- Closes the open side of a mower's right track, between the belt's upper and lower runs.
- Datum: the floor under the middle of the ground run; positions are (toward the tail, up) in mm.
- Six 12 mm posts end on one upright plane. Screws go into M6 threads at (176, 160), (-9, 171) and (-191, 121); the posts at (224, 219), (124, 217) and (-88, 198) only back the cover.
- Wheels of 120 mm diameter turn at (-275, 76), (-106, 76), (96, 76), (275, 76) and (42, 276). Their axle ends stand 5.5 mm past the posts. Outer wheels must come off with the cover on.
- A 215 mm sprocket turns at (398, 238).
- The belt also crosses the posts' plane. Its upper run passes 60 mm above the line from the first axle to the last, then stays above 330 mm toward the tail.
- A 200 N push; mud, stones, washing. 300 a year.

The axles pass through the cover's plane and the wheels have to come off past it, so the lower edge is scalloped at 79 mm radius round each ground wheel, 19 mm more than the wheel's own. A like scallop clears the top roller, and one of 141 mm radius the sprocket. The narrow tongues left between close wheels end in 13 mm rounds, without sharp points.

Sheet of 1.5 mm would flap at its free edges. The two upper edges therefore carry 25 mm lips folded inward by 35 degrees, and the wide tab between the middle wheels a 17.5 mm one. The sloping lip stays at least 12 mm below the belt. S355 resists denting better than plain sheet at the same thickness.

Three 6.6 mm holes take the M6 screws, and the other posts back the sheet between them. At 300 a year, laser and press brake need no special tool.

The part in CadQuery (millimetres):

```python
"""Right side cover."""

import math
import cadquery as cq

CLEAR = {3: 3.4, 4: 4.5, 5: 5.5, 6: 6.6, 8: 9, 10: 11, 12: 13.5}  # clearance holes, ISO 273 medium
BELT_T, TREAD_H = 8, 8
WHEEL_D = 120
WHEEL_Z = TREAD_H + BELT_T + WHEEL_D / 2
IDLER = (-275, WHEEL_Z)
ROAD_WHEELS = [(-106, WHEEL_Z), (96, WHEEL_Z), (275, WHEEL_Z)]
COVER_T = 1.5
COVER_R = 2.5
COVER_TOP, COVER_BOTTOM, COVER_LIP, COVER_FOLD = 281, 100, 25, 35
COVER_SLANT, COVER_SLANT_AT = 31.5, (-130, 195)
SCALLOP_R, ROLLER_SCALLOP, SPROCKET_SCALLOP = 79, (36, 272, 79), (413, 226, 141)
COVER_SCREWS = [(176, 160), (-9, 171), (-191, 121)]


def polar(radius, degrees, centre=(0, 0)):
    return centre[0] + radius * math.cos(math.radians(degrees)), centre[1] + radius * math.sin(math.radians(degrees))


def flange(start, end, angle, t, r, length, corner):
    """A bend and a plain flange, length being its flat part; it grows to the left of the edge and folds up."""
    a, b = cq.Vector(*start), cq.Vector(*end)
    along = (b - a).normalized()
    outward = cq.Vector(0, 0, 1).cross(along)
    axis = (0, r)
    outer, inner = polar(r + t, angle - 90, axis), polar(r, angle - 90, axis)
    return (
        cq.Workplane(cq.Plane(origin=a, xDir=outward, normal=along))
        .moveTo(0, -t)
        .threePointArc(polar(r + t, angle / 2 - 90, axis), outer)
        .lineTo(*polar(length, angle, outer))
        .lineTo(*polar(length, angle, inner))
        .lineTo(*inner)
        .threePointArc(polar(r, angle / 2 - 90, axis), (0, 0))
        .close()
        .extrude((b - a).Length)
        .faces(">Z")
        .edges()
        .filter(lambda e: e.Length() < 2 * t)
        .fillet(corner)
    )


def make_right_side_cover():
    """x toward the tail, y the height over the floor, the lips toward +z."""
    t, r, lip = COVER_T, COVER_R, COVER_LIP
    slant = lambda run: polar(run, COVER_SLANT, COVER_SLANT_AT)
    crest = slant((COVER_TOP - COVER_SLANT_AT[1]) / math.sin(math.radians(COVER_SLANT)))
    right = ROAD_WHEELS[2][0] + 6

    # where the slanted edge leaves the idler's scallop
    dx, dy = IDLER[0] - COVER_SLANT_AT[0], IDLER[1] - COVER_SLANT_AT[1]
    c, s = math.cos(math.radians(COVER_SLANT)), math.sin(math.radians(COVER_SLANT))
    foot = slant(dx * c + dy * s + math.sqrt(SCALLOP_R**2 - (dy * c - dx * s) ** 2))

    # the tongues between close wheels end round
    nose = SCALLOP_R + 13
    nose_r = nose - SCALLOP_R
    front = (IDLER[0] + ROAD_WHEELS[0][0]) / 2
    front_y = WHEEL_Z + math.sqrt(nose**2 - (ROAD_WHEELS[0][0] - front) ** 2)
    rear = (ROAD_WHEELS[1][0] + ROAD_WHEELS[2][0]) / 2
    rear_y = WHEEL_Z + math.sqrt(nose**2 - (ROAD_WHEELS[2][0] - rear) ** 2)
    rear_half = math.sqrt(nose_r**2 - (COVER_BOTTOM - rear_y) ** 2)
    tangent = math.degrees(math.atan2(front_y - WHEEL_Z, front - IDLER[0]))

    half = math.sqrt(SCALLOP_R**2 - (COVER_BOTTOM - WHEEL_Z) ** 2)  # of a wheel scallop, at the bottom edge
    corner_y = WHEEL_Z + math.sqrt(SCALLOP_R**2 - (right - ROAD_WHEELS[2][0]) ** 2)

    cover = (
        cq.Workplane("XY")
        .moveTo(*foot)
        .threePointArc(polar(SCALLOP_R, 40, IDLER), polar(SCALLOP_R, tangent, IDLER))
        .threePointArc((front, front_y - nose_r), polar(SCALLOP_R, 180 - tangent, ROAD_WHEELS[0]))
        .threePointArc(polar(SCALLOP_R, 90, ROAD_WHEELS[0]), (ROAD_WHEELS[0][0] + half, COVER_BOTTOM))
        .lineTo(ROAD_WHEELS[1][0] - half, COVER_BOTTOM)
        .threePointArc(polar(SCALLOP_R, 90, ROAD_WHEELS[1]), (ROAD_WHEELS[1][0] + half, COVER_BOTTOM))
        .lineTo(rear - rear_half, COVER_BOTTOM)
        .threePointArc((rear, rear_y - nose_r), (rear + rear_half, COVER_BOTTOM))
        .lineTo(ROAD_WHEELS[2][0] - half, COVER_BOTTOM)
        .threePointArc(polar(SCALLOP_R, 120, ROAD_WHEELS[2]), (right, corner_y))
        .lineTo(right, COVER_TOP)
        .lineTo(*crest)
        .close()
        .extrude(-t)
    )
    for x, y, radius in (ROLLER_SCALLOP, SPROCKET_SCALLOP):
        cover = cover.cut(cq.Workplane("XY").center(x, y).circle(radius).extrude(-t))
    cover = cover.cut(cq.Workplane("XY").pushPoints(COVER_SCREWS).circle(CLEAR[6] / 2).extrude(-t))
    cover = (
        cover.edges("|Z")
        .edges(cq.selectors.NearestToPointSelector((right, corner_y, -t / 2)))
        .fillet(5)
    )

    lips = cover.faces(">Z").edges("%LINE").filter(lambda e: e.Length() > 40).vals()
    for edge in lips:  # the two upper edges and the tab between the road wheels fold inward
        low = edge.Center().y < COVER_BOTTOM + 1
        ends = sorted([edge.startPoint().toTuple(), edge.endPoint().toTuple()], reverse=low)
        cover = cover.union(flange(*ends, COVER_FOLD, t, r, lip * (0.7 if low else 1), 8))
    return cover


result = make_right_side_cover()
```
